This is the small free-running wheel under the nose of a robotic lawn mower.

- Axle: fixed, stainless steel, 8 mm diameter, 35 mm above the ground.
- Fork: its legs are 30 mm apart. A nut and stem end above the wheel come within 37.8 mm of the axle's centre.
- Load: up to 45 N, when one wheel carries the whole nose; mower speed 0.4 m/s.
- The tread should be at least 25 mm wide, so as not to mark soft turf, and should let the mower turn on the spot without scuffing.
- It runs without grease or bearings, in wet grass and soil, over stones and path edges.
- Yearly need: 60,000.

The load is light and the speed low, so the wheel can run straight on its axle. PA6 is tough against stones, wears well on steel, and needs no separate bearing.

The wheel is 70 mm in diameter and 28 mm wide. Its tread is crowned by 1.5 mm, so it rests on its middle on firm ground and turns easily, and spreads its load as it sinks into turf. At 35 mm radius it clears the stem end by 2.8 mm.

The hub is 29.0 mm long, which leaves 1 mm in the fork while it is dry. Soaked through, PA6 grows by about 2.5%, which is 0.7 mm on the hub, and about 0.3 mm is left. A hub of 29.4 mm, with 0.6 mm of play when dry, would grow to 30.1 mm and could bind between the legs. The hub's bore is 8.2 mm at the middle and widens slightly to both ends. The straight axle therefore bears only near the middle at first; once some 0.04 mm has worn away there, it bears on about 7 mm, and 45 N is 45 / (8 x 7) = 0.8 MPa, still low for PA6.

A 3 mm web and six ribs of 1.8 mm on each side carry the rim. All of it tapers away from the middle plane, so a simple two-part mould makes it, and no wall is thick enough to sink badly.

The model, in CadQuery:

```python
"""Caster wheel."""

import math
import cadquery as cq

CASTER_R = 35
CASTER_W = 28
FORK_GAP = 30


def tan(degrees):
    return math.tan(math.radians(degrees))


def rib(a, b, z0, z1, thick=1.8, draft=0.5):
    """A drafted rib from x = a to x = b, with its root at z0."""
    taper = abs(z1 - z0) * tan(draft)
    return (
        cq.Workplane("XY", origin=((a + b) / 2, 0, z0))
        .rect(b - a, thick)
        .workplane(offset=z1 - z0)
        .rect(b - a - 2 * taper, thick - 2 * taper)
        .loft(ruled=True)
    )


r, w, hub = CASTER_R, CASTER_W / 2, FORK_GAP / 2 - 0.5         # the hub has 1 mm of play in the fork, since soaked PA6 grows by 0.7 mm
wheel = (
    cq.Workplane("XZ")
    .polyline([
        (r - 1.5, w), (r - 3.2, w), (r - 3.4, 1.5), (7.4, 1.5), (7, hub), (4.7, hub), (4.25, hub - 0.5), (4.1, 0),
        (4.25, 0.5 - hub), (4.7, -hub), (7, -hub), (7.4, -1.5), (r - 3.4, -1.5), (r - 3.2, -w), (r - 1.5, -w),
    ])
    .threePointArc((r, 0), (r - 1.5, w))
    .close()
    .revolve(360, (0, 0), (0, 1))
)
for s in (-1, 1):
    spoke = rib(6, r - 2.4, s, s * (w - 3), 1.8)
    for k in range(6):
        wheel = wheel.union(spoke.rotate((0, 0, 0), (0, 0, 1), 60 * k))

result = wheel
```
